- Encloses a servo motor's holding brake, and carries the rear bearing and encoder.
- Datum: its front joint face, distances rearward; angles counter-clockwise seen from the shaft end.
- Frame: 57 mm bore, with a cable window that begins 2.9 mm in from its mouth; O-ring 55 × 1; four M3 threads at 31 mm radius, 58° + 90° steps. The outline follows the frame's 60 mm square with fluted corners.
- Brake: 51.95 mm across, rear face at 30.5 mm; M3 threads at 23 mm radius, 30° + 120° steps.
- Bearing: 26 × 8 mm, from 32 to 40 mm. Its 40 mm clamp ring has M2.5 threads at 17 mm radius, 60° + 120° steps.
- Encoder: seats at 41.5 mm, with a 21.94 mm pilot; M2.5 screws at 21.5 mm radius, 0° + 120° steps. Its cover takes M3 screws at 31 mm radius, 32° + 90° steps.
- Loads: 64 N radial and 168 N axial at the bearing; 1.7 N m from the brake.
- Sealed against water jets; 50,000 a year.

Three things must share one axis here: frame, brake and bearing. I therefore turn the spigot, the 52 mm brake seat and the 26 mm bearing seat in one chucking. All of them open to the front.

The blank is an A380 die casting, since the volume pays for a die and the rear needs coring. A pocket there leaves a 32 mm bearing boss, a rim and three lugs for the encoder's screws. It also gives the brake screws room for their heads. The clamp screws' heads need 5 mm counterbores as well, which cut into the boss and leave 1.5 mm of wall round the bearing.

The bearing's seat is 7.8 mm deep for an 8 mm ring. The ring stands 0.2 mm proud, so the clamp bears on it and not on the casting. A 1.5 mm lip behind takes thrust rearward, and its 22 mm hole centres the encoder.

The web is 3.5 mm thick under the brake's seat, but only 1.8 mm behind the clamp ring, where the recess cuts into it. The frame screws run the full 41.5 mm, so their holes are 3.6 mm. An O-ring groove in the spigot seals the joint.

The part in CadQuery (millimetres):

```python
"""Brake housing.

z = 0 at the front joint face and z points forward, so the brief's rearward distances are negative here.
The X_ constants are stations along the motor's shaft, on which the joint face lies at -71.
"""

import math
import cadquery as cq

BODY = 60
FLUTE, FLUTE_R, LOBE_R = 19.8, 5.5, 2.5  # corner flutes that clear the mounting screws
LOBE_CIRCLE_R = 31  # each lobe carries one row of screws
TIE_ANGLE, COVER_SCREW_ANGLE = 58, 32
SPIGOT_D, SPIGOT_L, SPIGOT_PLAY = 57, 2.8, 0.03
RING_GROOVE_D, RING_GROOVE_W, RING_GROOVE_AT = 55.5, 1.3, 0.2  # in the spigot; the frame's bore squeezes the O-ring by 25 %
LEAD_IN = 0.3
CAST_STOCK = 0.5
CAST_FILLET = 0.6
CORE_DRAFT = 3
M25_CLEAR = 2.9
M3_CLEAR = 3.4
M3_LONG_CLEAR = 3.6
PITCH = {2: 0.4, 2.5: 0.45, 3: 0.5, 5: 0.8}
X_HOUSING = -71
X_REAR = -112.5
HOUSING_L = X_HOUSING - X_REAR
REAR_BEARING = (10, 26, 8, 15.1)  # 6000
X_REAR_BEARING = -111
BRAKE_D = 52
X_YOKE = -101.5
BRAKE_SCREW_R, BRAKE_SCREW_ANGLE = 23, 30
HOUSING_DRAFT = 0.6
HOUSING_BORE_D, YOKE_PILOT_L, HOUSING_LIP_D = 53, 4, 22
RETAINER_RECESS_D = 40.5
RETAINER_SCREW_R, RETAINER_SCREW_ANGLE, RETAINER_HEAD_ROOM = 17, 60, 5
RETAINER_NIP = 0.2  # the outer ring stands so far proud of its seat, and still 0.08 at its least width
X_RETAINER = X_REAR_BEARING + REAR_BEARING[2]
X_REAR_WEB, REAR_BOSS_D, REAR_RIM_D, REAR_LUG_W = -105, 32, 53.6, 4.8
ENCODER_SCREW_R = 21.5


def slope(angle):
    return math.tan(math.radians(angle))


def polar(r, angle):
    return r * math.cos(math.radians(angle)), r * math.sin(math.radians(angle))


def ring_of(r, count, first=0):
    return [polar(r, first + k * 360 / count) for k in range(count)]


TIE_HOLES = ring_of(LOBE_CIRCLE_R, 4, TIE_ANGLE)
COVER_HOLES = ring_of(LOBE_CIRCLE_R, 4, COVER_SCREW_ANGLE)
BRAKE_HOLES = ring_of(BRAKE_SCREW_R, 3, BRAKE_SCREW_ANGLE)
RETAINER_HOLES = ring_of(RETAINER_SCREW_R, 3, RETAINER_SCREW_ANGLE)
ENCODER_HOLES = ring_of(ENCODER_SCREW_R, 3)


def turned(profile):
    """The solid of a closed (radius, z) profile about z."""
    return cq.Workplane("XZ").polyline(profile).close().revolve(360, (0, 0, 0), (0, 1, 0))


def bored(profile):
    """The room inside an open (radius, z) profile."""
    return turned([(0, profile[0][1]), *profile, (0, profile[-1][1])])


def rearward(z):
    """A workplane at z that faces the rear."""
    return cq.Workplane(cq.Plane((0, 0, z), (1, 0, 0), (0, 0, -1)))


def drill_depth(thread, depth):
    """The full diameter of a tap drill goes 1.5 pitches past the thread."""
    return depth + 1.5 * PITCH[thread]


def tapped_hole(thread, depth, point=140):
    """A blind tapped hole from z = 0 downward, with the drill's run-out and point."""
    core, floor = (thread - PITCH[thread]) / 2, -drill_depth(thread, depth)
    return turned([(0, 0), (thread / 2, 0), (thread / 2, -depth), (core, -depth), (core, floor), (0, floor - core / slope(point / 2))])


def body_section(inset=0.0):
    """The square with four fluted corners that frame, housing and cover share."""
    half, flute = BODY / 2 - inset, FLUTE - inset
    return (
        cq.Sketch()
        .rect(2 * half, 2 * flute)
        .rect(2 * flute, 2 * half)
        .clean()
        .vertices("not(<X or >X or <Y or >Y)")
        .fillet(FLUTE_R + inset)
        .reset()
        .vertices("<X or >X or <Y or >Y")
        .fillet(LOBE_R - inset)
        .reset()
    )


SPIGOT_R = (SPIGOT_D - SPIGOT_PLAY) / 2

YOKE_SEAT, RETAINER_SEAT, BEARING_SEAT, REAR_WEB = (x - X_HOUSING for x in (X_YOKE, X_RETAINER - RETAINER_NIP, X_REAR_BEARING, X_REAR_WEB))
HOUSING_SPIGOT = [(SPIGOT_R - LEAD_IN, SPIGOT_L), (SPIGOT_R, SPIGOT_L - LEAD_IN), (SPIGOT_R, 0)]
HOUSING_BRAKE_SEAT = [(HOUSING_BORE_D / 2 + LEAD_IN, SPIGOT_L), (HOUSING_BORE_D / 2, SPIGOT_L - LEAD_IN), (HOUSING_BORE_D / 2, YOKE_SEAT + YOKE_PILOT_L + 1),
                      (BRAKE_D / 2, YOKE_SEAT + YOKE_PILOT_L), (BRAKE_D / 2, YOKE_SEAT), (RETAINER_RECESS_D / 2, YOKE_SEAT), (RETAINER_RECESS_D / 2, RETAINER_SEAT),
                      (REAR_BEARING[1] / 2 + LEAD_IN, RETAINER_SEAT), (REAR_BEARING[1] / 2, RETAINER_SEAT - LEAD_IN), (REAR_BEARING[1] / 2, BEARING_SEAT),
                      (HOUSING_LIP_D / 2, BEARING_SEAT), (HOUSING_LIP_D / 2, -HOUSING_L)]
COVER_TAP_DEPTH, ENCODER_TAP_DEPTH = 7, 6


def rear_boss(depth):
    """The bearing boss with its three screw lugs, narrowing rearward from the web."""
    grow = depth * slope(CORE_DRAFT)
    boss_r, lug_r, blend_r = REAR_BOSS_D / 2 + grow, REAR_LUG_W / 2 + grow, 2 - grow
    # centre of the blend between boss and lug
    blend_y = lug_r + blend_r
    blend_angle = math.degrees(math.asin(blend_y / (boss_r + blend_r)))
    blend_x = polar(boss_r + blend_r, blend_angle)[0]
    dx, dy = polar(blend_r, 225 + blend_angle / 2)
    mid_x, mid_y = blend_x + dx, blend_y + dy

    outline = rearward(REAR_WEB).moveTo(*polar(boss_r, -blend_angle))
    for angle in (0, 120, 240):
        c, s = polar(1, angle)

        def at(x, y):
            return x * c - y * s, x * s + y * c

        outline = (
            outline.threePointArc(at(mid_x, -mid_y), at(blend_x, -lug_r))
            .lineTo(*at(ENCODER_SCREW_R, -lug_r))
            .threePointArc(at(ENCODER_SCREW_R + lug_r, 0), at(ENCODER_SCREW_R, lug_r))
            .lineTo(*at(blend_x, lug_r))
            .threePointArc(at(mid_x, mid_y), polar(boss_r, angle + blend_angle))
            .threePointArc(polar(boss_r, angle + 60), polar(boss_r, angle + 120 - blend_angle))
        )
    return outline.close().extrude(depth, taper=CORE_DRAFT)


def rear_pocket():
    """What is cored out round the bearing boss and its three screw lugs."""
    mouth = -HOUSING_L - CAST_STOCK
    depth = REAR_WEB - mouth
    rim = bored([(REAR_RIM_D / 2, mouth), (REAR_RIM_D / 2 - depth * slope(CORE_DRAFT), REAR_WEB)])
    return rim.cut(rear_boss(depth)).faces(">Z").edges().fillet(CAST_FILLET)


# the draft starts at the cast face, which stands proud of the joint face by the stock
housing = (
    rearward(0)
    .placeSketch(body_section(CAST_STOCK * slope(HOUSING_DRAFT)))
    .extrude(HOUSING_L, taper=HOUSING_DRAFT)
    .union(bored(HOUSING_SPIGOT))
    .cut(rear_pocket())
    .cut(bored(HOUSING_BRAKE_SEAT))
)

# The O-ring's groove in the spigot.
housing = housing.cut(
    cq.Workplane("XY", origin=(0, 0, RING_GROOVE_AT))
    .circle((SPIGOT_D + 1) / 2)
    .circle(RING_GROOVE_D / 2)
    .extrude(RING_GROOVE_W)
)

for holes, d in ((TIE_HOLES, M3_LONG_CLEAR), (BRAKE_HOLES, M3_CLEAR), (RETAINER_HOLES, M25_CLEAR)):
    housing = housing.cut(cq.Workplane("XY").pushPoints(holes).circle(d / 2).extrude(BODY, both=True))
housing = housing.cut(rearward(REAR_WEB).pushPoints([(x, -y) for x, y in RETAINER_HOLES]).circle(RETAINER_HEAD_ROOM / 2).extrude(HOUSING_L))

for holes, thread, depth in ((COVER_HOLES, 3, COVER_TAP_DEPTH), (ENCODER_HOLES, 2.5, ENCODER_TAP_DEPTH)):
    tap = tapped_hole(thread, depth).rotate((0, 0, 0), (1, 0, 0), 180)
    for x, y in holes:
        housing = housing.cut(tap.translate((x, y, -HOUSING_L)))

result = housing
```
